Two small servo motors in the robot's forearm each drive a toothed belt. Each needs an adapter between motor and casting that also lets a fitter tension the belt.

Datum is the motor's shaft axis and flange face; x runs along the arm, roughly in line with the belt. The motor has a 40 mm square body, a 30 mm pilot 2.5 mm high, and two 4.5 mm flange holes on a 46 mm circle, at 45° and 225°; its screws go in from the motor's side. The casting has a milled recess, 74 mm along x and 43 mm across, with a 44 × 43 mm window for the motor and M4 threads at x ±26.5. The pulley's hub begins 4.5 mm from the flange face. The belt pulls with up to 125 N. Allow at least 1.5 mm of adjustment each way. We use two a robot, 3,000 a year.

Between the motor's face and the pulley's hub there are 4.5 mm, so the plate is 4 mm thick. In S235 that gives the motor's two M4 screws 5.7 turns of thread; aluminium threads would be weaker at the same depth. The plate is laser-cut, then drilled and tapped in a jig, and zinc plated.

It measures 68 × 42 mm. In the recess it has 0.5 mm at each side, and 3 mm at each end to slide. The slots guide it, with 0.25 mm at each side of their screws, and the recess's floor keeps the motor's shaft square to the belt.

The slots at x ±26.5 are 8 mm long and 4.5 mm wide, so the plate moves 2 mm either way on its 4 mm screws. The motor, 40 mm in a 44 mm window, has the same 2 mm. Two M4 screws clamp the plate against the belt's 125 N. A 30.5 mm hole clears the motor's pilot, and 7.25 mm of metal remains between it and each slot.

The part in build123d (millimetres):

```python
"""Wrist motor plate."""

import math
from typing import NamedTuple
from build123d import *

DRAFT = 1.1
METRIC = {3: (0.5, 5.5, 2.5, 3.4), 4: (0.7, 7, 3, 4.5), 5: (0.8, 8.5, 4, 5.5), 6: (1, 10, 5, 6.6), 8: (1.25, 13, 6, 9), 10: (1.5, 16, 8, 11)}
DRILL_POINT = 140


def sign(way):
    return -1 if way[0] == "-" else 1


def point(axis, level, spot=(0, 0)):
    u, v = spot
    return Vector({"X": (level, u, v), "Y": (u, level, v), "Z": (u, v, level)}[axis[-1]])


def heading(way):
    return point(way, sign(way))


def plane(axis, level):
    return {"X": Plane.YZ.offset(level), "Y": Plane.XZ.offset(-level), "Z": Plane.XY.offset(level)}[axis[-1]]


def facing(way, level, spot=(0, 0), toward=(1, 0)):
    """A place whose z points along way."""
    return Location(Plane(point(way, level, spot), x_dir=point(way, 0, toward), z_dir=heading(way)))


def polar(r, angle, at=(0, 0)):
    return at[0] + r * math.cos(math.radians(angle)), at[1] + r * math.sin(math.radians(angle))


def bolt_circle(pcd, n, start=0.0, at=(0, 0)):
    return [polar(pcd / 2, start + 360 * k / n, at) for k in range(n)]


def oblong(u0, u1, v0, v1, r=0):
    return [(u0, v0, r), (u1, v0, r), (u1, v1, r), (u0, v1, r)]


def outline(rim, grow=0.0):
    """A face through corners (u, v) or (u, v, radius), listed anticlockwise; grow offsets it."""
    pts, ends = [Vector(*c[:2]) for c in rim], []
    for k, c in enumerate(rim):
        a, b = (pts[k] - pts[k - 1]).normalized(), (pts[(k + 1) % len(pts)] - pts[k]).normalized()
        turn = math.atan2(a.cross(b).Z, a.dot(b))
        out = Vector(a.Y + b.Y, -a.X - b.X).normalized()
        p = pts[k] + out * (grow / math.cos(turn / 2))
        r = max(c[2] + math.copysign(1, turn) * grow, 1) if len(c) > 2 and c[2] else 0
        run = r * abs(math.tan(turn / 2))
        ends.append((p - a * run, p - out * math.copysign(r / math.cos(turn / 2) - r, turn), p + b * run))
    edges = []
    for k, (start, middle, end) in enumerate(ends):
        if (end - start).length > 1e-6:
            edges.append(Edge.make_three_point_arc(start, middle, end))
        if (ends[(k + 1) % len(ends)][0] - end).length > 1e-6:
            edges.append(Edge.make_line(end, ends[(k + 1) % len(ends)][0]))
    return Face(Wire(edges))


def prism(axis, rim, a, b, mode=Mode.ADD, grow=0.0, draft=0.0, edge=0.0):
    """Extrudes an outline along an axis from a to b, narrowing by draft; edge rounds the end at b."""
    face = plane(axis, a) * outline(rim, grow)
    with BuildPart() as lump:
        if draft:
            loft([face, plane(axis, b) * outline(rim, grow - flare(b - a, draft))], ruled=True)
        else:
            extrude(face, abs(b - a), dir=point(axis, b - a).normalized())
        if edge:
            fillet(lump.edges().group_by(Axis((0, 0, 0), point(axis, b - a)))[-1], edge)
    add(lump.part, mode=mode)


def flare(length, draft=DRAFT):
    return abs(length) * math.tan(math.radians(draft))


def turned(axis, profile, spots=((0, 0),), mode=Mode.ADD):
    """Revolves (diameter, level) or (diameter, level, corner radius) about an axis through each spot."""
    rim = [(p[0] / 2, *p[1:]) for p in profile]
    if sum(a[0] * b[1] - a[1] * b[0] for a, b in zip(rim, rim[1:] + rim[:1])) < 0:
        rim.reverse()
    with BuildPart() as lump:
        revolve(Plane.XZ * outline(rim), Axis.Z)
    add([lump.part.moved(facing("+" + axis[-1], 0, spot, polar(1, 17))) for spot in spots], mode=mode)


def rod(axis, d, a, b, spots=((0, 0),), mode=Mode.ADD, draft=0.0):
    turned(axis, [(0, a), (d, a), (d - 2 * flare(b - a, draft), b), (0, b)], spots, mode)


class Holes(NamedTuple):
    """Holes that start at level: "drill", "ream", "tap" (depth of thread), "sink" (flat floor) or "notch" (flat floor, open to one side)."""
    way: str
    level: float
    spots: list
    d: float
    depth: float
    kind: str = "drill"
    fine: float = 0

    @property
    def pitch(self):
        return self.fine or METRIC[self.d][0]

    @property
    def pilot(self):
        """Diameter and full depth of the drill."""
        if self.kind == "tap":
            return round(self.d - self.pitch + 0.001, 1), self.depth + 2 * self.pitch
        return (round(self.d) - 0.2, self.depth + 1) if self.kind == "ream" else (self.d, self.depth)

    @property
    def profile(self):
        d, depth = self.pilot
        tip = 0 if self.kind in ("sink", "notch") or d > 25 else d / 2 / math.tan(math.radians(DRILL_POINT / 2))
        steps = dict.fromkeys([(0, 0), (self.d, 0), (self.d, self.depth), (d, self.depth), (d, depth), (0, depth + tip)])
        return [(across, self.level - sign(self.way) * down) for across, down in steps]

    def cut(self):
        turned(self.way, self.profile, self.spots, Mode.SUBTRACT)

    def threads(self):
        return [{"male": False, "d": self.d, "pitch": self.pitch, "from": tuple(point(self.way, self.level, s)), "to": tuple(point(self.way, self.level - sign(self.way) * self.depth, s))} for s in self.spots]


class Screws(NamedTuple):
    """A set of socket screws, heads toward way. level: the face of the tapped piece; grip: from there to the heads, or to their washers."""
    way: str
    level: float
    spots: list
    m: int
    length: float
    grip: float
    washer: float = 0

    @property
    def head(self):
        return self.level + sign(self.way) * self.grip

    @property
    def back(self):
        return ("+" if sign(self.way) < 0 else "-") + self.way[-1]

    def tapped(self):
        return Holes(self.way, self.level, self.spots, self.m, self.length - self.grip - self.washer + 2 * METRIC[self.m][0], "tap")

    def tapped_through(self, wall, behind=False):
        return Holes(self.back if behind else self.way, self.level - sign(self.way) * wall * behind, self.spots, self.m, wall + 2.5 * METRIC[self.m][0], "tap")

    def cleared(self, behind=False):
        return Holes(self.back if behind else self.way, self.level if behind else self.head, self.spots, METRIC[self.m][3], self.grip + 0.5)

    def sunk(self, d, depth):
        return Holes(self.way, self.head + sign(self.way) * depth, self.spots, d, depth, "sink")

    def places(self):
        return [facing(self.way, self.head + sign(self.way) * self.washer, spot) for spot in self.spots]


def machine(*features):
    for feature in features:
        feature.cut()


class Servo(NamedTuple):
    """AC servo motor with brake and absolute encoder. z = 0 is the flange face; the shaft looks up."""
    frame: float
    length: float
    flange: float
    pilot: float
    pcd: float
    m: int
    shaft: float
    shaft_length: float
    torque: float
    peak: float
    rpm: int


SERVO_100 = Servo(40, 100, 5, 30, 46, 4, 8, 25, 0.318, 0.954, 6000)  # both small motors in the forearm
PLATE_T = 4
WRIST_PLATE_RIM, WRIST_PLATE_PITCH = oblong(-34, 34, -21, 21, 4), 26.5
WRIST_MOTOR = Screws("-Z", 0, bolt_circle(SERVO_100.pcd, 2, 45), 4, 10, SERVO_100.flange)


def pierce(axis, d, spots, a, b):
    rod(axis, d, a, b, spots, Mode.SUBTRACT)


def motor_plate_blank(rim, servo, slots, t):
    with BuildPart() as plate:
        prism("Z", rim, 0, t)
        pierce("Z", servo.pilot + 0.5, [(0, 0)], 0, t)
        with BuildSketch():
            with Locations(*slots):
                SlotOverall(8, METRIC[4][3])  # the belt is tightened along these
        extrude(amount=t, mode=Mode.SUBTRACT)
    return plate.part


WRIST_PLATE_SLOTS = [(-WRIST_PLATE_PITCH, 0), (WRIST_PLATE_PITCH, 0)]
WRIST_PLATE_TAPS = [WRIST_MOTOR.tapped_through(PLATE_T)]

with BuildPart() as plate:
    add(motor_plate_blank(WRIST_PLATE_RIM, SERVO_100, WRIST_PLATE_SLOTS, PLATE_T))
    machine(*WRIST_PLATE_TAPS)

result = plate.part
```
